This panel closes the front of a drone's twelve-sided hub and carries the camera. Take the middle of the front face, level with the lower plate's top, as datum: x across, y inward, z up.

The upper plate's underside is at z = 46. The front flat is 94.6 mm wide, and the hub's next flats turn back by 30 degrees. An arm socket, 52 mm round and cut flat to 46 mm high, comes out square through the middle of each of those, its axis at x = ±88.3, y = 23.7, z = 23. Close the hub as far as the sockets.

The lower plate has 3.4 mm holes at x = ±10, y = 8. The camera weighs 71 g and sits on the front face. Its M3 threads are at x = ±25, z = 20, and its lead needs a 10 mm opening midway between them. Foam tape behind the panel seals out spray mist. We need 150 a year.

One sheet can close the front flat and reach both sockets, so I laser-cut it from 1.5 mm 5052, which bends without cracking, and anodise it black against the spray.

Each end turns back 30 degrees and is notched to a 26.5 mm radius, which leaves 0.5 mm round the 52 mm socket. The panel ends 0.2 mm below the upper plate, so that it never holds the plates apart.

A foot 48 mm wide turns inward along the bottom and lies on the lower plate. Two 4.2 mm holes in it take M3 clinch nuts over the plate's holes, so the panel is screwed on from below with no loose nut inside the hub. Reliefs 1.5 mm wide at the ends of the foot keep its bend from tearing the face.

The camera needs only two 3.4 mm holes and the 10 mm opening for its lead. Its 71 g are no load for this sheet.

The part in CadQuery (millimetres):

```python
"""Nose panel."""

from math import cos, radians, sin, tan
import cadquery as cq

ARM_Z = 468
CLEAR = {3: 3.4, 4: 4.5, 5: 5.5, 6: 6.4, 8: 8.4}  # clearance holes
HUB_GAP = 46
HUB_FLOOR = ARM_Z - HUB_GAP / 2
PANEL_APOTHEM, PANEL_T, PANEL_BEND_R, PANEL_PLAY = 176.5, 1.5, 1.5, 0.2
PANEL_HALF = PANEL_APOTHEM * tan(radians(15))
PANEL_HORN, PANEL_NOTCH_R = 16, 26.5  # where a panel ends, from the arm's axis
PANEL_FOOT, PANEL_SCREW, PANEL_RELIEF, CLINCH_D = (48, 13), (10, 8), (1.5, 4), 4.2
CAMERA_Z = 465
CAMERA_SCREW_X, CAMERA_LEAD_D = 25, 10


def spun(x, y, angle):
    a = radians(angle)
    return (x * cos(a) - y * sin(a), x * sin(a) + y * cos(a))


PANEL_NUTS = [(x, PANEL_SCREW[1]) for x in (PANEL_SCREW[0], -PANEL_SCREW[0])]


def panel_plan(outer, inner):
    """The plan of a layer of a panel, between two depths behind its face."""
    def edge(depth):
        x, y = spun(PANEL_HALF - PANEL_HORN, depth, 30)
        return [(PANEL_HALF - depth * tan(radians(15)), depth), (PANEL_HALF + x, y)]
    half = edge(outer) + edge(inner)[::-1]
    return half + [(-x, y) for x, y in reversed(half)]


def notch_panel(panel):
    """Notches each end of a panel round its arm socket."""
    x, y = spun(PANEL_HALF, 0, 30)
    for side in (1, -1):
        plane = cq.Plane(
            origin=(side * (PANEL_HALF + x), y, HUB_GAP / 2),
            xDir=(0, 0, 1),
            normal=(*spun(0, 1, 30 * side), 0),
        )
        panel = panel.cut(cq.Workplane(plane).circle(PANEL_NOTCH_R).extrude(5, both=True))
    return panel


def make_side_panel():
    outer_r = PANEL_BEND_R + PANEL_T
    foot = (
        cq.Workplane("YZ")
        .polyline([(0, 0), (PANEL_FOOT[1], 0), (PANEL_FOOT[1], PANEL_T), (PANEL_T, PANEL_T), (PANEL_T, PANEL_RELIEF[1]), (0, PANEL_RELIEF[1])])
        .close()
        .extrude(PANEL_FOOT[0] / 2, both=True)
        .edges(cq.selectors.NearestToPointSelector((0, PANEL_T, PANEL_T)))
        .fillet(PANEL_BEND_R)
        .edges(cq.selectors.NearestToPointSelector((0, 0, 0)))
        .fillet(outer_r)
    )
    relief = cq.Workplane("XY").box(
        PANEL_FOOT[0] + 2 * PANEL_RELIEF[0], 10, PANEL_RELIEF[1], centered=(True, True, False)
    )
    panel = (
        cq.Workplane("XY", origin=(0, 0, PANEL_PLAY))
        .polyline(panel_plan(0, PANEL_T))
        .close()
        .extrude(HUB_GAP - 2 * PANEL_PLAY)
        .edges("|Z")
        .edges(">>Y[1]")
        .fillet(PANEL_BEND_R)
        .edges("|Z")
        .edges("<Y")
        .fillet(outer_r)
        .cut(relief)
        .union(foot)
    )
    nuts = cq.Workplane("XY").pushPoints(PANEL_NUTS).circle(CLINCH_D / 2).extrude(PANEL_T)
    return notch_panel(panel).cut(nuts)


camera = cq.Workplane("XZ", origin=(0, 0, CAMERA_Z - HUB_FLOOR))
screws = camera.pushPoints([(CAMERA_SCREW_X, 0), (-CAMERA_SCREW_X, 0)]).circle(CLEAR[3] / 2).extrude(-PANEL_T)
lead = camera.circle(CAMERA_LEAD_D / 2).extrude(-PANEL_T)

result = make_side_panel().cut(screws).cut(lead)
```
